- Closes a micro servo's gear room, mounts it and stops its output.
- Datum: middle of the servo's underside, z up.
- Chassis plate under it at z 20; M2 screws at y ±14.
- Case below joins at z 18.5. Its lips, 15.6 mm long at the sides and 4.4 mm at the ends, rise to z 19.1, with outer faces at x ±5.45 and y ±11.05. Four 1.2 mm thread-forming screws at x ±4.5, y ±10.1 reach z 23.0.
- Output axis, y 5.5: gear 9.63 mm across to z 24.3; bearing 8 mm outside, z 26.4 to 28.4; 5 mm shaft passes out.
- The gear's lug, 20° wide, radius 4.85 mm, rises to z 26.3. It must stop 95° either side of +y at 0.29 N m.
- Gear pin, y -0.5: 1.2 mm, tip z 27.4; its gear ends at z 24.5.
- Other wheels: up to 9.84 mm across.
- Bearing load: 79 N. Seats within 0.02 mm; moulded holes hold 0.05.
- Horn sweeps above z 29.6.
- Label, 9.5 x 5.6 x 0.1 mm, lies in the top face at y -7.2.
- 30,000 a year.

One moulding in PA6-GF30 combines gear housing, mounting tabs and stops. The mould parts at the tabs' underside, and the sides draft away from there.

The bearing and pin seats need closer places than moulding gives. They are milled together with the rebates that align the cover on the case. The bearing seat is 7.97 mm, a 0.03 mm press, with a shoulder above that takes an upward pull. The pin's seat is 1.21 mm, so the cover slips over it.

The lug runs in a 210° track: 190° of movement plus its own 20°. At a mean radius of 4.37 mm, stall puts 66 N on about 1.4 mm² of stop face, or 47 MPa. That suits slow contact, not repeated blows.

Tabs are 2.2 mm thick, with 2.1 mm holes slotted to their ends. The screws form threads in blind 0.96 mm pilots, so the top stays closed.

The model, in build123d:

```python
"""Top cover. Stock is what the moulding keeps a side in the rebates and in the seats of the bearing and the gear pin."""

import math
from collections import namedtuple
from build123d import *

UP = (Align.CENTER, Align.CENTER, Align.MIN)
DOWN = (Align.CENTER, Align.CENTER, Align.MAX)
UPPER_SEAM = 18.5
LABEL_FACE = 25.0
DRAFT, COVER_DRAFT, CAP_DRAFT = 0.5, 1.0, 10.0
COVER_W, COVER_L, COVER_R = 11.8, 23.0, 1.0  # at the tabs' underside
EDGE_R = 0.25
SMALL_R = 0.12
SEAM_BREAK = 0.08
INSIDE_R = 0.2
DECK_TOP = UPPER_SEAM - 0.7  # a shallow tray for the gears and their grease
COVER_WALL, CEILING = 0.8, 24.0
LIP_T = 0.35
REBATE_W = 1.0
REBATE_H = 0.7
LIP_SIDE, LIP_END = 15.6, 4.4  # their lengths between the screw posts
LIP_PLAY, REGISTER_PLAY = 0.06, 0.01  # past each end of a lip, and at its outer face: the case's lips set the cover's seats over the case's bores
MOUTH = 0.3
TAB_Z, TAB_T, TAB_SPAN, TAB_R = 20.0, 2.2, 32.0, 1.2
TAB_PITCH, TAB_HOLE, TAB_SLOT, TAB_SLOT_R = 28.0, 2.1, 1.1, 0.3
TURRET_D, TURRET_TOP, TURRET_BLEND = 11.5, 28.5, 1.0
RING_D, RING_TOP = 9.7, 29.3
LOBE_D, PIP_D, PIP_TOP, PIP_R = 5.3, 2.9, 29.4, 0.35
LABEL_Y = -7.2
LABEL_W = 9.5
LABEL_L = 5.6
RECESS_PLAY, RECESS_DEPTH = 0.2, 0.15
SCREW_X, SCREW_Y = 4.5, 10.1
SCREW_D = 1.2
SCREW_PITCH = 0.4
NOTCH_R = 1.35
SCREW_HOLE = 1.35
PILOT_D = 0.8 * SCREW_D
PILOT_TOP = 23.7
Teeth = namedtuple("Teeth", "module count shift addendum thinned")
LAST_SHIFT = 0.35
PINION_C, WHEEL_OUT = Teeth(0.3, 9, LAST_SHIFT, 0.95, 0.01), Teeth(0.3, 31, -LAST_SHIFT, 0.9, 0.02)
FACE_A, FACE_B, FACE_C, FACE_OUT = 0.6, 0.8, 1.2, 2.5
END_PLAY = 0.05
GAP_AB, GAP_BC, GAP_C_OUT = 0.5, 0.35, 0.4  # between the wheels: 0.2 is left with all end play against them
SLIP_FIT = 0.01
BEARING_PRESS = 0.03
GEAR_MOUTH = 0.2
BOSS_H = 0.1


def centres(pinion, wheel):
    return pinion.module * (pinion.count + wheel.count) / 2


OUTPUT_Y = 5.5
PIN_Y = OUTPUT_Y - centres(PINION_C, WHEEL_OUT)
A_Z = DECK_TOP + BOSS_H + END_PLAY
B_Z = A_Z + FACE_A + GAP_AB
C_Z = B_Z + FACE_B + GAP_BC
OUT_Z = C_Z + FACE_C + GAP_C_OUT
OUT_TOP = OUT_Z + FACE_OUT
C_TOP = OUT_TOP + GEAR_MOUTH
STOP_Z = OUT_TOP + 0.1  # the cover over the output's teeth
SHAFT_HOLE = 5.3
BEARING_OD = 8.0
BEARING_W = 2.0
BEARING_Z = 26.4
SHOULDER_D = 7.0
BEARING_SEAT = BEARING_OD - BEARING_PRESS
TRAVEL, OVERTRAVEL = 90, 5
LUG_ANGLE = 20
TURRET_ROOM, LOBE_ROOM, TRACK_TOP = 9.9, 3.9, BEARING_Z + 0.1
PIN_D = 1.2
PIN_L = 12.0
PIN_Z = 15.4
PIN_SEAT = PIN_D + SLIP_FIT
PIN_SEAT_TOP = PIN_Z + PIN_L + 0.4


def level(z):
    return Plane.XY.offset(z)


def drafted(sketch, start, end, angle=DRAFT, end_r=None):
    """The sketch raised from one height to another, with every side leaning in by the angle, and its far edges rounded."""
    with BuildPart(mode=Mode.PRIVATE) as prism:
        extrude(level(start) * sketch, amount=end - start)
        sides = prism.faces().filter_by(Axis.Z, reverse=True)
        draft(sides, Plane(origin=(0, 0, start), z_dir=(0, 0, end - start)), angle)
        if end_r:
            fillet(prism.edges().group_by(Axis.Z)[-1 if end > start else 0], end_r)
    return prism.part


def screw_places():
    return GridLocations(2 * SCREW_X, 2 * SCREW_Y, 2, 2)


def corner_blocks(radius, ends=(-1, 1)):
    """The corners at these ends of the case, each bounded inward by the radius about its screw."""
    reach = 3
    with BuildSketch(mode=Mode.PRIVATE) as corners:
        with Locations(*[(0, end * (SCREW_Y + reach)) for end in ends]), GridLocations(2 * (SCREW_X + reach), 0, 2, 1):
            RectangleRounded(2 * (reach + radius), 2 * (reach + radius), radius)
    return corners.sketch


def room(width, length, post_r, ends=(-1, 1)):
    """The inside of a case part, between its walls and the screw posts at these ends."""
    with BuildSketch(mode=Mode.PRIVATE) as inside:
        Rectangle(width, length)
        add(corner_blocks(post_r, ends), mode=Mode.SUBTRACT)
        on_walls = [v for v in inside.vertices() if abs(v.X) > width / 2 - 0.01 or abs(v.Y) > length / 2 - 0.01]
        fillet([v for v in on_walls if math.copysign(1, v.Y) in ends], EDGE_R)
        if -1 not in ends:
            fillet(inside.vertices().group_by(Axis.Y)[0], COVER_R)
    return inside.sketch


def walls(width, length, lead_end=True):
    """The middle of each wall of a room, with x pointing outward, and the length of the lip there."""
    return [(Rot(Z=angle) * Pos(X=across / 2), lip) for angle, across, lip in
            ((0, width, LIP_SIDE), (180, width, LIP_SIDE), (-90, length, LIP_END), (90, length, LIP_END)) if lead_end or angle != 90]


def rebates(width, length, play, lead_end=True):
    """The round-ended rebates that take the case's lips."""
    with BuildSketch(mode=Mode.PRIVATE) as strips:
        for place, lip in walls(width, length, lead_end):
            with Locations(place * Pos(X=LIP_T + play - REBATE_W / 2)):
                SlotCenterToCenter(lip + 2 * LIP_PLAY, REBATE_W, rotation=90)
    return strips.sketch


def mouth(bore, size=MOUTH):
    """The cone that leads a shaft into a bore from below."""
    return Cone(bore / 2 + size, bore / 2 - size, 2 * size, align=UP, mode=Mode.PRIVATE)


def sector(radius, middle, angle):
    with BuildSketch(mode=Mode.PRIVATE) as slice_:
        with BuildLine():
            arc = CenterArc((0, 0), radius, middle - angle / 2, angle)
            Polyline(arc @ 1, (0, 0), arc @ 0)
        make_face()
    return slice_.sketch


COVER_ROOM_W, COVER_ROOM_L = COVER_W - 2 * COVER_WALL, COVER_L - 2 * COVER_WALL
stock = 0.0

with BuildPart() as cover:
    # gear housing and its skirt, drafted both ways from the tabs' underside
    with BuildSketch(level(TAB_Z)) as plan:
        RectangleRounded(COVER_W, COVER_L, COVER_R)
    extrude(amount=LABEL_FACE - TAB_Z, taper=COVER_DRAFT)
    fillet(cover.edges().group_by(Axis.Z)[-1], EDGE_R)
    extrude(plan.sketch, amount=UPPER_SEAM - TAB_Z, taper=DRAFT)
    chamfer(cover.edges().group_by(Axis.Z)[0], SEAM_BREAK)
    # tabs with their slotted holes
    with BuildSketch(mode=Mode.PRIVATE) as tabs:
        RectangleRounded(COVER_W, TAB_SPAN, TAB_R)
        with GridLocations(0, TAB_PITCH, 1, 2):
            Circle(TAB_HOLE / 2, mode=Mode.SUBTRACT)
        with GridLocations(0, TAB_SPAN, 1, 2):
            Rectangle(TAB_SLOT, TAB_SPAN - TAB_PITCH, mode=Mode.SUBTRACT)
        fillet([v for v in tabs.vertices() if abs(abs(v.X) - TAB_SLOT / 2) < 0.01], TAB_SLOT_R)
    add(drafted(tabs.sketch, TAB_Z, TAB_Z + TAB_T, COVER_DRAFT, end_r=SMALL_R))
    # turret over the output gear, with the lobe over the last pinion
    with BuildSketch(mode=Mode.PRIVATE) as turret:
        with Locations(Pos(Y=OUTPUT_Y) * Rot(Z=-90)):
            Circle(TURRET_D / 2)
        with Locations(Pos(Y=PIN_Y) * Rot(Z=90)):
            Circle(LOBE_D / 2)
        fillet(turret.vertices(), TURRET_BLEND)
    add(drafted(turret.sketch, LABEL_FACE - 2 * EDGE_R, TURRET_TOP, COVER_DRAFT, end_r=EDGE_R))
    # ring over the bearing, pip over the gear pin
    for y, diameter, top, edge in ((OUTPUT_Y, RING_D, RING_TOP, SMALL_R), (PIN_Y, PIP_D, PIP_TOP, PIP_R)):
        with BuildPart():
            with BuildSketch(level(TURRET_TOP)), Locations((0, y)):
                Circle(diameter / 2)
            cap = extrude(amount=top - TURRET_TOP, taper=CAP_DRAFT)
            fillet(cap.edges().group_by(Axis.Z)[-1], edge)
    with Locations((0, LABEL_Y, LABEL_FACE)):
        Box(LABEL_W + RECESS_PLAY, LABEL_L + RECESS_PLAY, RECESS_DEPTH, align=DOWN, mode=Mode.SUBTRACT)
    # gear room and the rebates for the middle case's lips
    add(drafted(room(COVER_ROOM_W, COVER_ROOM_L, NOTCH_R), UPPER_SEAM, CEILING, end_r=INSIDE_R), mode=Mode.SUBTRACT)
    extrude(level(UPPER_SEAM) * rebates(COVER_ROOM_W, COVER_ROOM_L, REGISTER_PLAY - stock), amount=REBATE_H, mode=Mode.SUBTRACT)
    with Locations((0, OUTPUT_Y, STOP_Z)):  # the turret's room runs out through the ceiling's fillet
        Cylinder(TURRET_ROOM / 2, STOP_Z - CEILING + INSIDE_R, align=DOWN, mode=Mode.SUBTRACT)
    with Locations((0, PIN_Y, CEILING)):
        Cylinder(LOBE_ROOM / 2, C_TOP + END_PLAY - CEILING, align=UP, mode=Mode.SUBTRACT)
    # the lug's track: its two ends are the hard stops
    track = sector(TURRET_ROOM / 2, 90, 2 * (TRAVEL + OVERTRAVEL) + LUG_ANGLE)
    extrude(Pos(0, OUTPUT_Y, CEILING) * track, amount=TRACK_TOP - CEILING, mode=Mode.SUBTRACT)
    # bearing seat with its shoulder and the output's hole; one lead-in lies under the stop, the other over the track
    seat, shoulder, relief = BEARING_SEAT / 2 - stock, BEARING_Z + BEARING_W - stock, BEARING_Z + BEARING_W + 0.1
    with BuildSketch(Plane.XZ.offset(-OUTPUT_Y)):
        Polygon((0, STOP_Z), (seat + MOUTH + stock, STOP_Z), (seat, STOP_Z + MOUTH + stock), (seat, shoulder), (SHOULDER_D / 2, shoulder),
                (SHOULDER_D / 2, relief), (SHAFT_HOLE / 2, relief), (SHAFT_HOLE / 2, RING_TOP), (0, RING_TOP), align=None)
    revolve(axis=Axis((0, OUTPUT_Y, 0), (0, 0, 1)), mode=Mode.SUBTRACT)
    with BuildPart(mode=Mode.SUBTRACT):
        add(Pos(0, OUTPUT_Y, TRACK_TOP) * mouth(BEARING_SEAT))
        extrude(Pos(0, OUTPUT_Y, CEILING) * track, amount=TURRET_TOP - CEILING, mode=Mode.INTERSECT)
    # blind holes for the gear pin and the screws
    with Locations((0, PIN_Y, C_TOP + END_PLAY)):
        Cylinder(PIN_SEAT / 2 - stock, PIN_SEAT_TOP - C_TOP - END_PLAY, align=UP, mode=Mode.SUBTRACT)
        add(mouth(PIN_SEAT, GEAR_MOUTH), mode=Mode.SUBTRACT)
    with Locations(level(UPPER_SEAM)), screw_places():
        Cylinder(PILOT_D / 2, PILOT_TOP - UPPER_SEAM, align=UP, mode=Mode.SUBTRACT)
        Cone(SCREW_HOLE / 2, PILOT_D / 2, SCREW_PITCH, align=UP, mode=Mode.SUBTRACT)

result = cover.part
```
